A robot's wrist holds a small upright motor, and a cover has to enclose it and carry a push button on top. 200 a year. Datum: the wrist's pivot on the forearm, x forward, y up, z across, mm.

- Metal frame: z ±20.3, front at x 88.7, underside at y -41. M2 threads in both flanks at (55.5, -37.8) and (80.5, -37.8).
- Motor 40 square, centred at x 68, top at y 24.
- Button above the motor's centre: 12 mm thread, 13 deep below the outer face, held by a nut.
- A levelling link, 19 wide, enters from behind to a pivot at (32.1, 38.3) and swings there; cables follow it.
- The forearm's cover passes outside, at z ±28, and its top lies over the back of the wrist. On each side an 8 mm screw cup reaches in from it to the levelling link, and swings round the link's pivot from (16, 35) over the top to (39, 53). It goes on after this cover and comes off before it.
- Lifts off upward. Indoors, touched by hand.

The motor fills the wrist almost completely, so the cover is a close box with straight walls. Printing it in PA12 powder needs no draft, which would cost width here, and it is painted afterwards.

Walls are 2 mm. Inside it is 41 mm wide, 0.2 mm clear of the frame on each side; outside it is 45 mm. Its front inner face is 1 mm ahead of the motor.

The button sets the height. With the top at y 38.5, its 13 mm body ends at 25.5, which is 1.5 mm above the motor.

The roof covers only the part ahead of x 48. Behind that the top and back are open, so the levelling link and cables can move. The sides' back edge is cut away to x 22 below the top, which leaves 2 mm beside the forearm cover's screw cups at their lowest. The bottom is open too, and the cover drops on from above while the forearm's cover is off. Four countersunk M2 screws near the lower edge hold it, where the frame is solid. The front's upright edges are rounded to 6 mm for the hand.

CAD program (build123d, mm):

```python
"""Wrist cover."""

import math
from build123d import *

def polar(radius, angle, centre=(0, 0)):
    return centre[0] + radius * math.cos(math.radians(angle)), centre[1] + radius * math.sin(math.radians(angle))


def corners_of(width, height, centre=(0, 0)):
    return [(centre[0] + i * width / 2, centre[1] + j * height / 2) for i in (-1, 1) for j in (-1, 1)]


TOOL_AHEAD = 68
CLEAR = {2: 2.4, 2.5: 2.9, 3: 3.4, 4: 4.5, 5: 5.5, 6: 6.6}
SUNK_HEAD = {2: 3.8, 3: 5.6}
PANEL_THREAD = 12
WRIST_HALF, WRIST_WALL, WRIST_TOP, WRIST_BOTTOM, WRIST_FRONT, WRIST_HEEL, WRIST_NOSE_R = 22.5, 2, 38.5, -41, 91, 28, 11
WRIST_SCREWS = [(TOOL_AHEAD + dx, -37.8) for dx in (-12.5, 12.5)]


def outline(corners):
    """A flat face through corners (x, y) or (x, y, radius)."""
    points = [Vector(c[0], c[1]) for c in corners]
    runs = []
    for k, (corner, here) in enumerate(zip(corners, points)):
        back, on = (points[k - 1] - here).normalized(), (points[(k + 1) % len(points)] - here).normalized()
        radius, half = (corner[2] if len(corner) > 2 else 0), math.radians(back.get_angle(on)) / 2
        reach = radius / math.tan(half)
        runs.append([here + back * reach, here + (back + on).normalized() * (radius / math.sin(half) - radius), here + on * reach] if radius else [here])
    return closed(runs)


def wrapped(discs):
    """The face inside a band laid anticlockwise round discs (x, y, radius); a negative radius presses it in."""
    normals = []
    for a, b in zip(discs, [*discs[1:], discs[0]]):
        normals.append(math.degrees(math.atan2(b[1] - a[1], b[0] - a[0]) - math.acos((a[2] - b[2]) / math.dist(a[:2], b[:2]))))
    runs = []
    for k, (x, y, radius) in enumerate(discs):
        sweep = (normals[k] - normals[k - 1]) % 360 - (360 if radius < 0 else 0)
        runs.append([Vector(*polar(radius, normals[k - 1] + sweep * share, (x, y))) for share in ((0, 0.5, 1) if radius else (0,))])
    return closed(runs)


def closed(runs):
    edges = []
    for run, following in zip(runs, [*runs[1:], runs[0]]):
        if len(run) == 3:
            edges.append(Edge.make_three_point_arc(*run))
        if (following[0] - run[-1]).length > 1e-6:
            edges.append(Edge.make_line(run[-1], following[0]))
    face = Face(Wire(edges))
    return face if face.normal_at().Z > 0 else -face


def slab(face, low, high, mode=Mode.ADD, plane=Plane.XY):
    """Extrudes a flat face between two levels over a plane."""
    extrude(plane.offset(low) * face, high - low, dir=plane.z_dir, mode=mode)


def oblong(width, height, radius=0, centre=(0, 0)):
    a, b, c, d = corners_of(width, height, centre)
    return outline([(*p, radius) for p in (a, c, d, b)])


def turned(profile, mode=Mode.ADD):
    """Revolves a profile of (radius, z) corners about z, at each location."""
    add(Solid.revolve(Plane.XZ * outline(profile), 360, Axis.Z), mode=mode)


def drilled(diameter, depth, sink=0, seat=None):
    """A hole down from each location, countersunk to a diameter or counterbored (diameter, depth)."""
    r = diameter / 2
    mouth = [(seat[0] / 2, 0), (seat[0] / 2, -seat[1]), (r, -seat[1])] if seat else [(sink / 2, 0), (r, r - sink / 2)] if sink else [(r, 0)]
    turned([(0, 0), *mouth, (r, -depth), (0, -depth)], Mode.SUBTRACT)


WRIST_FLOOR = Plane(origin=(TOOL_AHEAD, WRIST_BOTTOM, 0), x_dir=(1, 0, 0), z_dir=(0, -1, 0))

inside = WRIST_HALF - WRIST_WALL
with BuildPart() as room:
    slab(oblong(200, 2 * inside, 4, (WRIST_FRONT - WRIST_WALL - TOOL_AHEAD - 100, 0)), WRIST_BOTTOM - WRIST_TOP + WRIST_WALL, 1, plane=WRIST_FLOOR)
    slab(oblong(100, 40, 0, (-2, WRIST_TOP)), -inside, inside)
with BuildPart() as part:
    slab(wrapped([(0, 0, WRIST_NOSE_R), (WRIST_HEEL, WRIST_BOTTOM, 0), (WRIST_FRONT, WRIST_BOTTOM, 0), (WRIST_FRONT, WRIST_TOP, 0), (25, WRIST_TOP - 3, 3), (14, 24.5, -8)]), -WRIST_HALF, WRIST_HALF)
    fillet(part.edges().filter_by(Axis.Y).group_by(Axis.X)[-1], 6)
    add(room.part, mode=Mode.SUBTRACT)
    with Locations(Pos(TOOL_AHEAD, WRIST_TOP) * Rot(-90, 0, 0)):
        drilled(PANEL_THREAD + 0.4, WRIST_WALL)
    with Locations(*[Pos(*p, way * WRIST_HALF) * Rot(90 - 90 * way, 0, 0) for p in WRIST_SCREWS for way in (1, -1)]):
        drilled(CLEAR[2], WRIST_WALL, sink=SUNK_HEAD[2])

result = part.part
```
